This is the rotating housing of a drone motor that hangs with its propeller underneath. Datum: top face of the fixed base on the shaft axis, z up.

- Magnet ring: 64.94 mm outside, from z = −20 to −8, 48 g, bonded in.
- Shaft: 8.03 mm where it is held, ending at z = −32.
- Lower bearing: inner ring 10.6 mm outside, lower face at z = −21.5. It takes the thrust; its outer ring must not be touched.
- Windings reach z = −21 and 27.5 mm radius.
- The fixed flange's underside is at z = −4.5.
- The propeller hub seats at z = −28, with two M3 screws 11 mm either side of the axis, entering 4 mm. It is 32 mm wide at the axis and narrows to round ends of 7 mm radius, centred 24 mm either side of the axis, square to the line of the screws.
- Thrust 45 N upward, torque 1.4 N m, 4,500 rpm.
- The windings need cooling air, and rain must drain out.
- 400 needed each year.

Everything here must run true to one axis, so I turn the bell from 7075 bar. The magnet seat, shaft bore and bearing face are cut in one chucking.

The magnets pull outward with 0.048 kg × 0.032 m × (471 rad/s)² = 340 N in all. That puts 54 N of hoop tension in the wall, or about 5 MPa over 12 mm² beside the ring. A 1 mm wall is therefore enough, and the outside is 67 mm.

The floor is 4.5 mm thick, which gives the hub's screws their 4 mm of thread. Torque goes from magnets to hub through this floor, so the shaft carries no drive torque. Its 8 mm bore is a press fit.

A 10.4 mm nose meets the bearing's inner ring alone and carries the thrust. Six 13 mm holes in the floor let air through and water out. With holes on the hub's long axis, the hub would cover two of them: only four would work, and the other two would be pockets 4.5 mm deep that hold rain. The ring of holes therefore starts 30° from that axis; all six are more than half open, and 3 mm of metal is left beside the hub's screws. The upper edge stops 0.8 mm short of the fixed flange.

CAD program (CadQuery, mm):

```python
"""Motor bell."""

import cadquery as cq

MOTOR_D = 67
BASE_END = -21.5
BEARING_BORE = 8
BELL_TOP = -5.3
BELL_FLOOR = -23.5
BELL_END = -28
BELL_BORE = 65
RING_Z = -20
BELL_NOSE, BELL_LEDGE = 10.4, 62
VENT_RADIUS, VENT_COUNT, VENT_START, VENT_D = 22, 6, 30, 13  # none on the hub's long axis, where it would be covered
HUB_SCREWS = [(0, 11), (0, -11)]


def turned(profile):
    """Revolves corners given as (diameter, place along the axis)."""
    return (
        cq.Workplane("XZ")
        .polyline([(d / 2, h) for d, h in profile])
        .close()
        .revolve(360, (0, 0), (0, 1))
    )


bell = turned([
    (BEARING_BORE, BELL_END), (MOTOR_D - 5, BELL_END), (MOTOR_D, BELL_END + 2.5), (MOTOR_D, BELL_TOP),
    (BELL_BORE + 0.6, BELL_TOP), (BELL_BORE, BELL_TOP - 0.3), (BELL_BORE, RING_Z), (BELL_LEDGE, RING_Z),
    (BELL_LEDGE, BELL_FLOOR), (BELL_NOSE, BELL_FLOOR), (BELL_NOSE, BASE_END), (BEARING_BORE, BASE_END),
])

floor = cq.Workplane("XY", origin=(0, 0, BELL_END))
vents = (
    floor.polarArray(VENT_RADIUS, VENT_START, 360, VENT_COUNT)
    .circle(VENT_D / 2)
    .extrude(BELL_FLOOR - BELL_END)
)
screws = floor.pushPoints(HUB_SCREWS).circle(3 / 2).extrude(BELL_FLOOR - BELL_END)

result = bell.cut(vents).cut(screws)
```
